A small gearmotor sets the cutting height of a mower through one pair of spur gears. Wanted: the pinion on the motor's shaft.

- Datum: the shaft's shoulder. Above it the shaft is a D for 6 mm, 4 across and 3.5 over its flat.
- The mating gear is acetal: module 1, 40 teeth, 20° pressure angle, 6 wide, its lower face level with the shoulder. Its axis is 30 mm away, and its teeth are thinned by 0.08.
- The gear must turn at half the motor's speed.
- A push-on clip, 11.5 across and 1.3 high, holds the pinion down. It must bite within the 6 mm of the D.
- The motor gives 0.08 N m at 180 rpm, for some seconds at a time.
- Inside a dry, closed box.
- 50,000 a year.

Half speed against 40 teeth means 20, and (40 + 20) / 2 gives the 30 mm between axes. The tooth force is 80 / 10 = 8 N, and the root stress 8 / (6 × 1 × 0.32) = 4 MPa, so a moulded plastic gear is ample. PA6 is chosen because unlike plastics wear less on each other than acetal on acetal.

The teeth are 6 wide and thinned by 0.08 too. The pair then has about 0.15 of backlash, which also leaves room for nylon to swell.

The hub is only 4.2 high: with the clip's 1.3 it ends at 5.5, within the D. The clip lies in a recess 12.7 across. Web and rim are both about 2.5 thick, so the gear shrinks evenly and stays round. The D bore is 0.09 under the shaft's size and presses on.

The part in build123d (millimetres):

```python
"""Lift pinion."""

import math
from build123d import *

THIN = 2.5  # small mouldings
DRAFT = 1
MODULE = 1
PINION_TEETH = 20
GEAR_WIDE = 6
GEAR_HUB = 4.2
CUT = Mode.SUBTRACT


def tan(degrees):
    return math.tan(math.radians(degrees))


def oblong(long, wide, radius=0, x=0, y=0):
    return [(x + a * long / 2, y + b * wide / 2, radius) for a, b in ((1, -1), (1, 1), (-1, 1), (-1, -1))]


def outline(corners, z=0, inset=0, at=Plane.XY):
    """A closed wire through corners (x, y, radius), moved inward by inset."""
    spots = [Vector(c[0], c[1], z) for c in corners]
    hand = math.copysign(1, sum(a.X * b.Y - b.X * a.Y for a, b in zip(spots, spots[1:] + spots[:1])))
    bends = []
    for k, corner in enumerate(corners):
        u, v = (spots[k] - spots[k - 1]).normalized(), (spots[(k + 1) % len(spots)] - spots[k]).normalized()
        turn, left = math.atan2(u.cross(v).Z, u.dot(v)), Vector(-u.Y, u.X)
        tip = spots[k] + (left + Vector(-v.Y, v.X)) * (hand * inset / (1 + u.dot(v)))
        radius = max(corner[2] - inset * hand * math.copysign(1, turn), 0.3) if corner[2:] and corner[2] else 0
        run = radius * math.tan(abs(turn) / 2)
        centre = tip - u * run + left * math.copysign(radius, turn)
        bends.append((tip - u * run, centre + (tip - centre).normalized() * radius, tip + v * run) if radius else (tip,))
    edges = []
    for bend, after in zip(bends, bends[1:] + bends[:1]):
        edges += [Edge.make_three_point_arc(*bend)] if bend[1:] else []
        edges.append(Edge.make_line(bend[-1], after[0]))
    return at * Wire(edges)


def stack(corners, levels, at=Plane.XY):
    """A ruled solid through one outline at levels (z, inset)."""
    return Solid.make_loft([outline(corners, z, inset, at) for z, inset in levels], ruled=True)


def prism(corners, z0, z1, draft=DRAFT, inset=0, at=Plane.XY):
    """The outline holds at z0 and narrows toward z1 by the draft."""
    if not draft:
        return Solid.extrude(Face(outline(corners, z0, inset, at)), at.z_dir * (z1 - z0))
    return stack(corners, [(z0, inset), (z1, inset + abs(z1 - z0) * tan(draft))], at)


def cone(d, z0, z1, spot=(0, 0), draft=DRAFT, at=Plane.XY):
    """A boss or a core pin: d across at z0, and narrowing toward z1."""
    high, foot = abs(z1 - z0), Plane(at.from_local_coords((*spot[:2], z0)), at.x_dir, at.z_dir * math.copysign(1, z1 - z0))
    return Solid.make_cone(d / 2, d / 2 - high * tan(draft), high, foot) if draft else Solid.make_cylinder(d / 2, high, foot)


def bore(d, z0, z1, spot=(0, 0), at=Plane.XY):
    return cone(d, z0, z1, spot, 0, at)


def turned(profile, spot=(0, 0)):
    """A profile (r, z, corner radius) revolved about an upright axis."""
    return Pos(*spot) * Solid.revolve(Face(outline(profile, at=Plane.XZ)), 360, Axis.Z)


def d_hole(d, flat, z0, z1, spot=(0, 0)):
    """A round with one flat toward +x, `flat` across."""
    return bore(d, z0, z1, spot) & prism(oblong(flat + 2, 2 * d, 0, spot[0] + (flat - d) / 2 - 1, spot[1]), z0, z1, 0)


teeth = PINION_TEETH
shaft = 4

pitch = MODULE * teeth / 2
base, root, tip = pitch * math.cos(math.radians(20)), pitch - 1.25 * MODULE, pitch + MODULE
involute = lambda r: math.tan(a := math.acos(min(base / r, 1))) - a
half = lambda r: (math.pi * MODULE / 4 - 0.04) / pitch + involute(pitch) - involute(r)
spot = lambda r, k, side: (r * math.cos(a := 2 * math.pi * k / teeth + side * half(r)), r * math.sin(a))
with BuildPart() as gear:
    with BuildSketch():
        with BuildLine():
            for k in range(teeth):
                ThreePointArc(*(spot(r, k, -1) for r in (root, pitch, tip)))
                Line(spot(tip, k, -1), spot(tip, k, 1))
                ThreePointArc(*(spot(r, k, 1) for r in (tip, pitch, root)))
                Line(spot(root, k, 1), spot(root, k + 1, -1))
        make_face()
    extrude(amount=GEAR_WIDE)
    add(turned([(0, GEAR_HUB), (shaft / 2 + 2.3, GEAR_HUB), (shaft / 2 + 2.4, THIN), (root - 2.4, THIN), (root - 2.3, GEAR_WIDE), (0, GEAR_WIDE)]), mode=CUT)
    add(d_hole(shaft - 0.09, shaft - 0.59, 0, GEAR_WIDE), mode=CUT)

result = gear.part
```
